Behind the 2.4 mm plastic deck of a survey boat, something must take the screws of a satellite antenna and keep the skin flat under its seal. From the antenna's axis: the flange is 86 mm across, four M3 screws stand on a 74 mm circle, and a 16 mm hole in the deck passes the cable. The screws end 4.6 mm inside the skin. Under the flange lies a sponge ring, 60 mm inside and 86 mm outside, squeezed from 1.5 to 1 mm. The antenna weighs 130 g, so a 3 g shock pulls with 4 N; the sponge's push is the greater load. The boat is rated IP67, and water that creeps along a screw must not get in. Inside, the air is damp. Each boat has two antennas, which makes 400 pieces a year.

Plastic skin of 2.4 mm holds no M3 thread, and loose nuts would leave four leak paths. A bonded metal ring solves both. I cut it by laser from 8 mm 5052, then drill, tap and anodise it.

The threads are blind and 5.5 mm deep. The screws reach in 4.6 mm, about one and a half diameters, and don't touch bottom. Water that follows a screw ends in solid metal.

The ring is 84 mm outside and 64 mm inside, so it lies behind the sponge, where the pressure is. The screw circle runs along the middle of its 10 mm width and leaves 3.5 mm of metal on both sides of each hole. The large bore saves weight and keeps well clear of the cable. At 8 mm thick the ring, and not the skin, carries the pressure between the screws.

CAD program (FreeCAD, mm):

```python
"""Antenna backing. Its face at z = 0 is bonded to the deck; z points away from the deck, into the boat."""

import math

import FreeCAD as App
import Part
from FreeCAD import Vector

PUCK_PCD = 74
BACKING_T, BACKING_TAP = 8, 5.5  # bonded behind the deck while their fittings' waxed screws hold them in place; their holes are blind, and let no water in


def cos(angle):
    return math.cos(math.radians(angle))


def sin(angle):
    return math.sin(math.radians(angle))


def circle_of(d, count, start=0):
    return [Vector(d / 2 * cos(start + 360 * k / count), d / 2 * sin(start + 360 * k / count), 0) for k in range(count)]


PUCK_SCREWS = circle_of(PUCK_PCD, 4, 45)
plate = Part.makeCylinder(PUCK_PCD / 2 + 5, BACKING_T)
bore = PUCK_PCD - 10
screws = PUCK_SCREWS

block = plate.cut(Part.makeCylinder(bore / 2, BACKING_T))
for screw in screws:
    block = block.cut(Part.makeCylinder(3 / 2, BACKING_TAP, screw))

result = block
Part.show(result)
```
